Anyone must be able to stop a robotic mower with a slap on this button. Datum: centre of its opening, z = 0 at the panel's outer face.

- Opening: 37.8 × 79.8 mm, corner radius 6.4 mm, in a panel 2.5 mm thick, which also stops the button's rise.
- Guide walls under the panel at y ±42.2 and x = 21.2; a partition at x = -21.5. A 5.6 mm boss stands at (22, 0).
- Two springs at y ±28 stand on a floor at z = -19.5: 8 mm outside, 6.8 mm inside, 42 mm long when free, 0.233 N/mm.
- Stops for the pressed button at z = -8.5, x ±18, y ±28.
- Two magnetic switches at (0, ±18), tops at z = -15.5. A 6 × 3 mm magnet must hang 8 mm above each at rest, and trips it after 1.5 mm.
- A press on any edge must work.
- Sun, rain and dirt.
- 10,000 a year.

A slap may land anywhere, so the button is a wide, stiff cap with a spring and a magnet toward each end. It is moulded in red ASA, which doesn't fade quickly.

- The cap is 37 × 79 mm and stands 13 mm above the panel, with bevelled top edges. Its wall is 2.2 mm.
- A flange, 2.2 mm wide and 2 mm thick, catches under the panel at rest. Its underside lies at z = -4.5, so the stops allow 4 mm of travel. It is notched round the boss behind it.
- Two 3.8 mm pins centre the springs. They push with 2 × 0.233 × 11.8 = 5.5 N at rest and 7.4 N at the bottom: light for a hand, but enough to lift the cap.
- Two 9 mm posts hold the magnets in 6.1 mm pockets, 8.1 mm above the switches. Fully pressed, 4.1 mm remain, so nothing touches.

The model, in CadQuery:

```python
"""Stop button. Its flange lies on z = 0."""

import math
import cadquery as cq

DRAFT = 1
FINE_DRAFT = 0.6
COVER_WALL = 2.5
CONSOLE_X = (100, 233)
CONSOLE_Z = 222
STOP_AT = (208, -64)
STOP_SIZE = (37, 79)
STOP_R = 6
STOP_TOP = 235
STOP_FLANGE_Z, STOP_SPRING_Y, STOP_MAGNET_Y, STOP_MAGNET_Z = CONSOLE_Z - COVER_WALL - 2, 28, 18, -2.9
REAR_SCREW = (CONSOLE_X[1] - 3, STOP_AT[1])
REAR_SEAT_W = 7.2


def slope(degrees):
    return math.tan(math.radians(degrees))


def outline(size, r, grow=0):
    """A rectangle with corners of radius r, moved outward by grow."""
    return cq.Sketch().rect(size[0] + 2 * grow, size[1] + 2 * grow).vertices().fillet(r + grow)


def tiers(size, levels, r):
    """A solid through the same outline at several (height, grow)."""
    sections = [outline(size, r, grow).moved(cq.Location(cq.Vector(0, 0, z))) for z, grow in levels]
    return cq.Workplane("XY").placeSketch(*sections).loft(ruled=True)


def pins(points, d, start, end, draft=FINE_DRAFT):
    """Round posts or core pins, d across at start and narrowing toward end."""
    length = end - start
    cone = cq.Solid.makeCone(d / 2, d / 2 - length * slope(draft), length)
    return cq.Workplane("XY", origin=(0, 0, start)).pushPoints(points).eachpoint(lambda loc: cone.moved(loc), True)


high = STOP_TOP - STOP_FLANGE_Z
magnets = [(0, way * STOP_MAGNET_Y) for way in (-1, 1)]
springs = [(0, way * STOP_SPRING_Y) for way in (-1, 1)]

# the flange is notched for the console's rear boss
flange = tiers(STOP_SIZE, [(0, 2.2), (2, 2.2 - 2 * slope(DRAFT))], STOP_R).cut(
    pins([(REAR_SCREW[0] - STOP_AT[0], 0)], REAR_SEAT_W, 0, 2, -DRAFT)
)

button = (
    tiers(STOP_SIZE, [(0, 0), (high - 3.5, -0.25), (high - 1, -1.6), (high, -3.6)], STOP_R)
    .union(flange)
    .cut(tiers(STOP_SIZE, [(0, -2.2), (high - 4.3, -2.45), (high - 2.3, -4)], STOP_R))
    .union(pins(springs, 3.8, high - 9, high - 2, -DRAFT))
    .union(pins(magnets, 9, STOP_MAGNET_Z, high - 2, -FINE_DRAFT))
    .cut(cq.Workplane("XY", origin=(0, 0, STOP_MAGNET_Z)).pushPoints(magnets).circle(6.1 / 2).extrude(3))
    .cut(pins(magnets, 4.6, STOP_MAGNET_Z + 2, high - 2.3))
)

result = button
```
